Design the lower rear cover of the robot, 4,000 a year. It hides a circuit board and the exhaust muffler, and carries the filter door and main switch. Datum: rear face of the base flange, centre plane, floor; mm.

- Flange: M4 threads 115 each side, 134 high.
- Muffler: two bosses for 4.2 tapping screws, 13 and 83 right of centre, 246 high, flush with the flange face.
- Filter cassette, 98 × 60, passes through, centred 48 right, 199 high. Its door, 140 × 74, lies flat 8 behind the datum, held by two 3.5 × 13 tapping screws 124 apart.
- Rocker switch with a 19 × 12.7 snap-in body: 45 left, 215 high.
- Side panels start 166.5 out; their faces there are 12 ahead of the datum up to 252 high, then lean forward to 17 ahead at 284.
- A tail cover ends at 99.5 high; the upper cover starts at 285, its face 21 ahead.

It gets kicked and bumped by trolleys.

Trolley knocks and a visible face point to ABS, and the seats, bosses and openings to one injection moulding drawn straight backward.

The skin, 3 mm thick and 2.5 to 2.8 mm on its slanted flanks, starts level with the side panels and swells out to a flat 8 mm behind the flange, where the filter door needs its seat. Above 256 mm it leans forward again toward the upper cover. It ends 1 mm from the panels and the upper cover. Its side edges lean less than its middle: they keep level with the panels, to 1.6 mm at most, up to 284 mm, where both lie 17 mm ahead of the flange's face. If they lay 5 mm further forward there, the panels' edges would stand bare to a trolley.

Four screw seats are sunk through the swell, so their 2.5 mm floors bear directly on the flange and on the muffler's bosses. Tightening them doesn't bend the skin, and the heads end at least 2 mm below the surface.

The filter opening is 101 × 63 mm: 1.5 mm free on each side of the cassette. Beside it stand two 7.2 mm bosses for the door's screws. The switch hole is 19.2 × 12.9 mm, 0.1 mm free on each side of the switch's body: a snap-in body holds by its own latches and needs a little room, and a hole of 18.92 × 12.62 mm would pinch it. Before the mould is made, the hole must still be compared with the cut-out that the switch's data sheet gives for a 3 mm panel.

The model is in FreeCAD.

```python
"""Rear skirt. x runs to the robot's left from the centre plane, y backward with the base flange's rear face at 200, z up from the floor."""

import FreeCAD as App
import Part
from FreeCAD import Vector
from math import radians, sin, tan

BACK = Vector(0, 1, 0)
SIDES = (1, -1)
WALL = 3
THIN = 2.5
DRAFT = 1
SEAM = 0.5
ROOT_R = 0.5
CLEAR = {3: 3.4, 4: 4.5, 5: 5.5, 6: 6.6, 2.9: 3.3, 3.5: 4, 4.2: 4.6}
PILOT = {2.9: 2.3, 3.5: 2.8, 4.2: 3.4}
PANEL_TOP = 284
REAR_SEAM = 166
SKIRT_BACK, SKIRT_FOOT, SKIRT_SHOULDER = 208, 100, 256
BASE_PLATE_BACK = 200
FAN_X = -48
FILTER_Z = 199
FILTER_SIZE = (98, 60)
BORE = 11

MAIN_SWITCH = Vector(45, SKIRT_BACK, 215)
SKIRT_SCREWS = [Vector(s * 115, BASE_PLATE_BACK + THIN, 134) for s in SIDES]
DUCT_SCREWS = [Vector(FAN_X + s * 35, BASE_PLATE_BACK + THIN, 246) for s in SIDES]
DOOR_SCREWS = [Vector(FAN_X + s * 62, SKIRT_BACK + THIN, FILTER_Z) for s in SIDES]


def slope(degree):
    return tan(radians(degree))


def figure(z, front, edge, back, r=25):
    """The outline at height z, with its two rear corners rounded."""
    corner = Vector(138, back, z)
    out = (Vector(180, edge, z) - corner).normalize()
    along = Vector(-1, 0, 0)
    half = out.getAngle(along) / 2
    right = [
        Vector(180, front, z),
        Vector(180, edge, z),
        corner + out * (r / tan(half)),
        corner + (out + along).normalize() * (r / sin(half) - r),
        corner + along * (r / tan(half)),
    ]
    left = [Vector(-p.x, p.y, p.z) for p in right]
    curves = [
        Part.LineSegment(right[0], right[1]),
        Part.LineSegment(right[1], right[2]),
        Part.Arc(right[2], right[3], right[4]),
        Part.LineSegment(right[4], left[4]),
        Part.Arc(left[4], left[3], left[2]),
        Part.LineSegment(left[2], left[1]),
        Part.LineSegment(left[1], left[0]),
        Part.LineSegment(left[0], right[0]),
    ]
    return Part.Wire([c.toShape() for c in curves])


def block(x0, x1, y0, y1, z0, z1):
    return Part.makeBox(x1 - x0, y1 - y0, z1 - z0, Vector(x0, y0, z0))


def rod(place, d, y0, y1, draft=0):
    """A round bar backward through place, d across at y0, that widens toward y1 by its draft."""
    start, high = place + BACK * y0, y1 - y0
    if draft:
        return Part.makeCone(d / 2, d / 2 + high * slope(draft), high, start, BACK)
    return Part.makeCylinder(d / 2, high, start, BACK)


def skirt_body(inset=0):
    """Its edges lean less than its middle, to stay level with the side panels."""
    rows = ((SKIRT_FOOT - 10, 179, 1.2, SKIRT_BACK, 1),
            (SKIRT_SHOULDER - inset / 2, 179, 1.2, SKIRT_BACK, 1),
            (PANEL_TOP + 6, 184, 0.8, 177, 1.35))
    return Part.makeLoft([figure(z, 150 - inset, edge - edge_sink * inset, back - sink * inset)
                          for z, edge, edge_sink, back, sink in rows], True, True)


skirt = skirt_body().cut(skirt_body(WALL))
skirt = skirt.common(block(SEAM - REAR_SEAM, REAR_SEAM - SEAM, 160, 220, SKIRT_FOOT, PANEL_TOP))

# Sunk screw seats
seats = SKIRT_SCREWS + DUCT_SCREWS
high = SKIRT_BACK - BASE_PLATE_BACK - THIN - 1
skirt = skirt.fuse([rod(p, BORE + 2 * THIN, -THIN, high, DRAFT) for p in seats])
skirt = skirt.cut([rod(p, BORE, 0, high + 4, DRAFT) for p in seats])
skirt = skirt.cut([rod(p, CLEAR[4.2], -THIN - 0.5, 0) for p in seats])

# Filter window and main switch
half_x, half_z = FILTER_SIZE[0] / 2 + 1.5, FILTER_SIZE[1] / 2 + 1.5
window = block(FAN_X - half_x, FAN_X + half_x, 200, 220, FILTER_Z - half_z, FILTER_Z + half_z)
window = window.makeFillet(3.5, [e for e in window.Edges if abs(e.Length - 20) < 0.01])
switch = block(MAIN_SWITCH.x - 9.6, MAIN_SWITCH.x + 9.6, SKIRT_BACK - 5, SKIRT_BACK + 1,
               MAIN_SWITCH.z - 6.45, MAIN_SWITCH.z + 6.45)  # the switch's latches need 0.1 of room all round
skirt = skirt.cut([window, switch])

# Door screw bosses
skirt = skirt.fuse([rod(p, 7.2, -THIN - 11, -THIN - 1, DRAFT) for p in DOOR_SCREWS])


def inside_corner(edge):
    """The sharp inside corners: shoulder, switch opening, feet of seats and bosses, floors of seats."""
    c = edge.CenterOfMass
    if abs(c.z - (SKIRT_SHOULDER - WALL / 2)) < 0.01:
        return abs(c.x) < REAR_SEAM - 25
    if abs(abs(c.x - MAIN_SWITCH.x) - 9.6) < 0.01 and abs(abs(c.z - MAIN_SWITCH.z) - 6.45) < 0.01:
        return True
    if any(abs(c.x - p.x) < 0.01 and abs(c.z - p.z) < 0.01 for p in SKIRT_SCREWS + DOOR_SCREWS):
        foot = abs(c.y - (SKIRT_BACK - WALL)) < 0.01
        floor = abs(c.y - (BASE_PLATE_BACK + THIN)) < 0.01 and edge.Length > 30
        return foot or floor
    return False


skirt = skirt.makeFillet(ROOT_R, [e for e in skirt.Edges if inside_corner(e)])
skirt = skirt.cut([rod(p, PILOT[3.5], -15, 0) for p in DOOR_SCREWS])

result = skirt
Part.show(result)
```
